Both tendon cords of a robotic middle finger end in this last segment, which turns on a 2.9 mm pin. Take the pin as z = 0, with the tip toward +z and the back toward +y. The fork below has a slot 8.1 mm wide with its floor at z = -5.8, and its prongs reach z = 5.5. The segment bends from 0 to 80 degrees toward the palm. The cords are 0.8 mm thick and come up 4 mm to either side of the centre, toward palm and back; the opening one must keep a lever behind the pin at every angle. A round, hollow fingertip cap, 15 mm across with an 11 mm pocket, is glued on at z = 14. The closing cord pulls with up to 54 N, and 6 N may act sideways 9 mm up the cap. Ten a year are built.

The cords need a firm end that can be reached until the cap is glued on. Two 2 mm holes, 6 mm apart, lead up through a deck 4 mm thick, and the knots lie on top, inside the cap's pocket.

Below is a tongue 7.5 mm wide, with 0.3 mm of play on each side. A 2.8 mm groove between its cheeks leaves a barrel of 4.2 mm radius round the pin. The opening cord bends over this barrel and so keeps its lever. The pin runs free in a 3.2 mm hole.

The tongue's end is square at the back, where it meets the fork's floor and stops the straight finger. Toward the palm it is cut away for the 80 degrees. The side load makes 6 x 23 = 138 N mm, less than 2 MPa in the cheeks.

It is a solid PLA print, standing on the round top face, which gives the cap a flat glue joint.

The model, in build123d:

```python
"""Middle end."""

import math
from typing import NamedTuple
from build123d import *

GAP = 0.3  # between printed faces that slide
PIN_FREE = 3.2


class Digit(NamedTuple):
    name: str
    knuckle: tuple  # x, z of the first pin in the open hand
    fan: float  # degrees from the arm's axis toward the thumb
    lengths: tuple  # pin to pin, then last pin to the tip cap
    tip: float  # length of the tip cap
    widths: tuple  # at each pin, then at the tip cap
    noses: tuple  # how far tongue and fork reach past each pin
    tongues: tuple  # width of each tongue


MIDDLE = Digit("Middle", (7.5, 100.5), 0, (38, 25, 14), 18, (18, 17, 15, 15), (9, 6.5, 5.5), (10, 9, 7.5))
FULLNESS = 2.3  # of the digits' sections: 2 is an ellipse
HOLLOW_W, HOLLOW_H = 2.8, 9  # way for both tendons through a segment
KNUCKLE_BARREL, BARREL_SHARE = 5.2, 0.28  # radius round which the opening tendon runs at a knuckle, and at the other pins as a share of the width
BARREL_WAY = 1.6  # behind a barrel
KNOT_Y, KNOT_HOLE = 3, 2  # under the tip cap


def facing(at, out):
    """A frame at a face, with z pointing out of it."""
    return Plane(origin=at, z_dir=out).location


def block(x, y, z, mode=Mode.ADD, frame=Pos()):
    """A box between two values on each axis."""
    with Locations(frame * Pos(sum(x) / 2, sum(y) / 2, sum(z) / 2)):
        Box(abs(x[1] - x[0]), abs(y[1] - y[0]), abs(z[1] - z[0]), mode=mode)


def turned(profile, frame=Pos(), mode=Mode.ADD):
    """A polygon of (radius, z), revolved about the frame's z."""
    plane = Plane(frame)
    with BuildSketch(Plane(plane.origin, x_dir=plane.x_dir, z_dir=-plane.y_dir)) as outline:
        Polygon(*profile, align=None)
    revolve(outline.sketch, Axis(plane.origin, plane.z_dir), mode=mode)


def bore(frame, d, depth, lead=0, through=False):
    """A hole down from the frame's origin, with a lead-in at its mouth, or at both mouths if it goes through."""
    r = d / 2
    top = [(0, 0), (r + lead, 0), (r, -lead)] if lead else [(0, 0), (r, 0)]
    bottom = [(r, lead - depth), (r + lead, -depth)] if through else [(r, -depth)]
    turned([*top, *bottom, (0, -depth)], frame, Mode.SUBTRACT)


def oval_point(angle, z, x0, x1, depth, fullness, swelling=0, inset=0):
    """A point of a rounded section, at an angle from -y toward +x; a swelling draws the -x side out into a flat nose."""
    a, b = (x1 - x0) / 2 - inset, depth - inset
    u, v = math.sin(math.radians(angle)), -math.cos(math.radians(angle))
    r = (abs(u / a) ** fullness + abs(v / b) ** fullness) ** (-1 / fullness)
    x, y = r * u, r * v
    if swelling and x < 0:
        x = max(x - 1.5 * swelling * math.exp(-(y / 16) ** 4), -a - swelling)
    return Vector((x0 + x1) / 2 + x, y, z)


def oval(*row, inset=0, start=135):
    spots = [oval_point(start + 15 * k, *row, inset=inset) for k in range(24)]
    return Face(Wire([Edge.make_spline(spots, periodic=True, parameters=list(range(25)))]))


def skin(rows, inset=0, mode=Mode.ADD):
    loft([oval(*row, inset=inset) for row in rows], mode=mode)


def digit_row(z, width, deeper=0.5, fullness=FULLNESS):
    return z, -width / 2, width / 2, (width + deeper) / 2, fullness


def cut_nose(digit, joint, z, out):
    """The end past a pin: square at the back, where it stops the straight finger, and cut away on the palm side."""
    reach, side = digit.noses[joint], digit.widths[joint]
    belly = min(reach, 0.37 * side)
    corners = [(side, reach), (0, reach), (-0.8 * belly, 0.45 * reach), (-belly, -reach - GAP),
               (-side, -reach - GAP - 1.5 * (side - belly)), (-side, reach + 3), (side, reach + 3)]
    with BuildSketch(Plane.YZ) as waste:
        Polygon(*[(y, z + out * s) for y, s in corners], align=None)
        fillet([v for v in waste.vertices() if -0.9 * belly < v.X < 1], 4)
    extrude(waste.sketch, amount=side, both=True, mode=Mode.SUBTRACT)


def barrel(digit, joint):
    return round(BARREL_SHARE * digit.widths[joint], 1) if joint else KNUCKLE_BARREL


def cut_barrel(frame, width, radius, y, z):
    """The groove for the tendons between a tongue's cheeks, which leaves a barrel round the pin; and the pin's hole."""
    plane = Plane(frame)
    with BuildSketch(Plane(plane.origin, x_dir=plane.y_dir, z_dir=plane.x_dir)) as groove:
        with Locations((sum(y) / 2, sum(z) / 2)):
            Rectangle(y[1] - y[0], z[1] - z[0])
        Circle(radius, mode=Mode.SUBTRACT)
    extrude(groove.sketch, amount=HOLLOW_W / 2, both=True, mode=Mode.SUBTRACT)
    bore(frame * facing((width / 2, 0, 0), (1, 0, 0)), PIN_FREE, width, GAP, through=True)


def cut_tongue(digit, joint):
    cut_nose(digit, joint, 0, -1)
    shoulder, side, width = digit.noses[joint] + GAP, digit.widths[joint], digit.tongues[joint]
    for hand in (-1, 1):
        block((hand * width / 2, hand * side), (-side, side), (-side, shoulder), Mode.SUBTRACT)
    radius = barrel(digit, joint)
    cut_barrel(Pos(), width, radius, (-side, radius + BARREL_WAY), (-side, shoulder))


def cut_hollow(start, end):
    block((-HOLLOW_W / 2, HOLLOW_W / 2), (-HOLLOW_H / 2, HOLLOW_H / 2), (start, end), Mode.SUBTRACT)


digit = MIDDLE

joint, length = len(digit.noses) - 1, digit.lengths[-1]
with BuildPart() as segment:
    skin([digit_row(-digit.noses[joint] - 1, digit.widths[joint]), digit_row(length, digit.widths[-1], 0, 2)])
    cut_tongue(digit, joint)
    cut_hollow(digit.noses[joint], length - 4)
    for y in (-KNOT_Y, KNOT_Y):
        bore(Pos(0, y, length), KNOT_HOLE, 5)

result = segment.part
```
